We need the shoulder end of a robot's upper arm, 100 a year, to pass up to 35 N·m from the shoulder actuator into the rest of the arm. With x along the arm from the shoulder axis and z from the arm's flat back, the actuator's output face lies at z = 33 and has a 16 mm pilot 1.5 mm high, a 4 mm pin 3 mm high at x = 16 and six M5 threads on a 32 mm circle, the first 30° from the pin, while the fixed housing behind it starts at z = 34. The next piece of the arm begins at x = 80 with a section of 80 × 30 mm; its end has a groove 14.4 mm wide and 15.2 mm deep at mid-thickness, crossed by seven 3.2 mm holes for M3 screws at x = 87, y = 0, ±11, ±21 and ±31.

The piece turns a small bolt circle into a wide, flat arm. It is printed in PLA, lying flat with the hub upward.

A 50 mm hub stands 3 mm out of the 30 mm body and leaves 4 mm to the fixed housing. The screws enter from the back, and their heads lie 16 mm deep. Their 7.5 mm holes take steel sleeves 17 mm long, because PLA would creep under the heads. At 35 N·m each sleeve carries 35 / (6 × 0.016) = 365 N, or 3 MPa on its flank. The pin's slot is 0.6 mm longer than wide, so only the pilot centres the arm.

At the other end a tongue 14 mm thick and 15 mm long fills the groove. Its holes lie 0.3 mm nearer the seam than the groove's. The screws have 0.2 mm of play in all, so they pull the joint shut.

Three closed cells lighten the body and stop 4 mm short of the seam and 4.25 mm short of the screw recesses.

The model, in build123d:

```python
"""Upper arm root."""

from collections import namedtuple
from build123d import *

UP = (Align.CENTER, Align.CENTER, Align.MIN)
DOWN = (Align.CENTER, Align.CENTER, Align.MAX)
EDGE = 2  # chamfer on outer edges
LEAD_IN = 0.5
FIT = 0.2  # play of the pilot and the pin
Thread = namedtuple("Thread", "d pitch clear head_d head_h key sink_d washer_d washer_t sleeve_d")
M3 = Thread(3, 0.5, 3.4, 5.5, 3, 2.5, 6, 7, 0.5, 5)
M4 = Thread(4, 0.7, 4.5, 7, 4, 3, 7.6, 8, 0.5, 6)  # small washer, ISO 7092
M5 = Thread(5, 0.8, 5.5, 8.5, 5, 4, 9.5, 10, 1, 7.5)
M3_SMALL = M3._replace(washer_d=6)  # small washer, ISO 7092
WASHER_PLAY = 0.5
Unit = namedtuple("Unit", "d length boss_d face out_d case_pcd case_screw out_pcd out_screw tapped pilot_d pin_d opening")
LARGE = Unit(98, 53, 70, 9, 52, 90, M4, 32, M5, 10, 16, 4, 79)  # DM-J8009P
MEDIUM = Unit(57, 53.5, 40, 3, 35, 50, M3_SMALL, 27, M3, 7, 12, 3, 41)  # DM-J4340P
PILOT_H, PIN_H = 1.5, 3  # pilot and clocking pin on each output; the sleeved screws carry the torque
PIN_SLOT = 0.6  # the pin lies in a radial slot this much longer than wide, so that the pilot alone centres the hub
OUTPUT_ANGLES = range(30, 360, 60)
Link = namedtuple("Link", "length seams rows root hub_d hub_h grip drum_d drum_h wall nuts_at_back ties")
UPPER = Link(250, (80, 158), (0, 11, 21, 31), LARGE, 50, 3, 17, 80, 53, 6, True, (112, 182))
FORE = Link(220, (60, 110), (0, 13, 21, 29), MEDIUM, 38, 4, 15, 76, 53.5, 8, False, (85, 150))
HEAD_ROOM_D, HEAD_ROOM_H, HEAD_ROOM_MOUTH = 60, 1.4, 10  # recess round the hub of the forearm's root; the upper arm has none
LINK_W, LINK_T = 80, 30
TONGUE_L = 15
TONGUE_T = 14
SPLICE_ROW = 7
SPLICE_HOLE_D = 3.2  # ISO 273 fine
DRAW_BORE = 0.3  # the tongue's holes lie this much nearer the seam, 0.1 more than the screws' play, which draws the seam shut
CELL_W, CELL_H, CELL_PITCH, CELL_CORNER, CELL_WALL = 22, 20, 25, 3, 4  # three cells between ribs lighten each link
TIE_Y = 18  # cable ties, from the arm's middle line; all lie beyond this piece
TIE_POST = 14  # solid through the cells under each tie
EDGE_TIE, BACK_TIE = (238, 19), (184, -23)  # one more tie on each link, also beyond this piece


def spot(origin, z_dir=(0, 0, 1), x_dir=(1, 0, 0)):
    return Plane(origin, x_dir, z_dir).location


def ring(pcd, angles, z=0):
    return [Rot(0, 0, a) * Pos(pcd / 2, 0, z) for a in angles]


FLIP = Rot(180, 0, 0)


def drill(places, d, depth):
    with Locations(*places):
        Cylinder(d / 2, depth, align=DOWN, mode=Mode.SUBTRACT)


def lead_in(places, d):
    with Locations(*places):
        Cone(d / 2 - LEAD_IN, d / 2 + LEAD_IN, 2 * LEAD_IN, align=DOWN, mode=Mode.SUBTRACT)


def screw_holes(heads, thread, grip, sink, washers=False, sleeves=False):
    """Holes for screws or their sleeves below the faces that the heads bear on, counterbores above them."""
    drill(heads, thread.sleeve_d if sleeves else thread.clear, grip)
    drill([h * FLIP for h in heads], thread.washer_d + WASHER_PLAY if washers else thread.sink_d, sink)


def hub_screws(unit, grip):
    return ring(unit.out_pcd, OUTPUT_ANGLES, grip)


def hub_seat(at, unit, grip, sink, washers=True, sleeves=True):
    """Face of a hub on an output: a bore for the pilot, a slot for the pin, and six screws."""
    drill([at * FLIP], unit.pilot_d + FIT, PILOT_H + LEAD_IN)
    lead_in([at * FLIP], unit.pilot_d + FIT)
    pin = Plane(at * Pos(unit.out_pcd / 2, 0, 0))
    with BuildSketch(pin) as slot:
        SlotCenterToCenter(PIN_SLOT, unit.pin_d + FIT)
    extrude(slot.sketch, PIN_H + LEAD_IN, mode=Mode.SUBTRACT)
    with BuildSketch(pin) as mouth:
        SlotCenterToCenter(PIN_SLOT, unit.pin_d + FIT + 2 * LEAD_IN)
    extrude(mouth.sketch, LEAD_IN, taper=45, mode=Mode.SUBTRACT)
    screw_holes([at * s for s in hub_screws(unit, grip)], unit.out_screw, grip, sink, washers, sleeves)


def link_hub(link):
    return Pos(0, 0, LINK_T + link.hub_h) * FLIP


def link_cheek(link):
    """The face that the splice screws enter and the leads run on."""
    return Pos(0, 0, LINK_T) if link.nuts_at_back else FLIP


def link_ties(link):
    side = 1 if link.nuts_at_back else -1
    relief = spot((EDGE_TIE[0], LINK_W / 2, EDGE_TIE[1]), (0, 1, 0)) if link is UPPER else Pos(*BACK_TIE) * FLIP
    return [*[link_cheek(link) * Pos(x, side * TIE_Y) * Rot(0, 0, -90) for x in link.ties], relief]


def splice_row(link, end):
    """Places on the cheek; x points to the seam."""
    x = (link.seams[0] + SPLICE_ROW, link.seams[1] - SPLICE_ROW)[end]
    return [link_cheek(link) * Pos(x, y) * Rot(0, 0, 180 * (1 - end)) for y in sorted({s * y for y in link.rows for s in (-1, 1)})]


def link_bar(link, start, end):
    with BuildSketch() as outline:
        with Locations((link.length / 2, 0)):
            SlotCenterToCenter(link.length, LINK_W)
    extrude(outline.sketch, LINK_T)
    chamfer(faces().filter_by(Axis.Z).edges(), EDGE)
    with Locations(((start + end) / 2, 0, 0)):
        Box(end - start, 2 * LINK_W, LINK_T, align=UP, mode=Mode.INTERSECT)


def link_cells(link, start, end):
    """The cells between two places along the link; a closed wall stays round the hub and round the actuator at the link's far end."""
    with BuildPart() as cells:
        with BuildSketch(Plane.YZ.offset(start)) as section:
            with Locations((0, LINK_T / 2)), GridLocations(CELL_PITCH, 0, 3, 1):
                Rectangle(CELL_W, CELL_H)
            chamfer(section.vertices(), CELL_CORNER)
        extrude(amount=end - start)
        Cylinder(link.root.out_pcd / 2 + link.root.out_screw.washer_d / 2 + WASHER_PLAY + CELL_WALL, LINK_T, align=UP, mode=Mode.SUBTRACT)
        with Locations((link.length, 0, 0)):
            Cylinder(MEDIUM.d / 2 + CELL_WALL, LINK_T, align=UP, mode=Mode.SUBTRACT)
        with Locations(*[(t.position.X, t.position.Y, 0) for t in link_ties(link)]):
            Box(TIE_POST, TIE_POST, LINK_T, align=UP, mode=Mode.SUBTRACT)
    add(cells.part, mode=Mode.SUBTRACT)


def link_tongue(link, end):
    with BuildSketch(Plane.XZ) as tongue:
        with Locations((link.seams[end], LINK_T / 2)):
            Rectangle(TONGUE_L, TONGUE_T, align=((Align.MIN, Align.MAX)[end], Align.CENTER))
        chamfer(tongue.vertices().group_by(Axis.X)[end - 1], LEAD_IN)
    extrude(tongue.sketch, LINK_W / 2, both=True)
    drill([p * Pos(DRAW_BORE, 0) for p in splice_row(link, end)], SPLICE_HOLE_D, LINK_T)


link = UPPER

with BuildPart() as root:
    link_bar(link, -LINK_W, link.seams[0])
    link_tongue(link, 0)
    if link is FORE:
        with BuildSketch(Plane.XY.offset(LINK_T)):
            Circle(HEAD_ROOM_D / 2)
            Rectangle(LINK_W / 2, HEAD_ROOM_MOUTH, align=(Align.MAX, Align.CENTER))
        extrude(amount=-HEAD_ROOM_H, mode=Mode.SUBTRACT)
    Cylinder(link.hub_d / 2, LINK_T + link.hub_h, align=UP)
    chamfer(root.edges().group_by(Axis.Z)[-1], LEAD_IN)
    hub_seat(link_hub(link), link.root, link.grip, LINK_T)
    link_cells(link, 0, link.seams[0] - CELL_WALL)

result = root.part
```
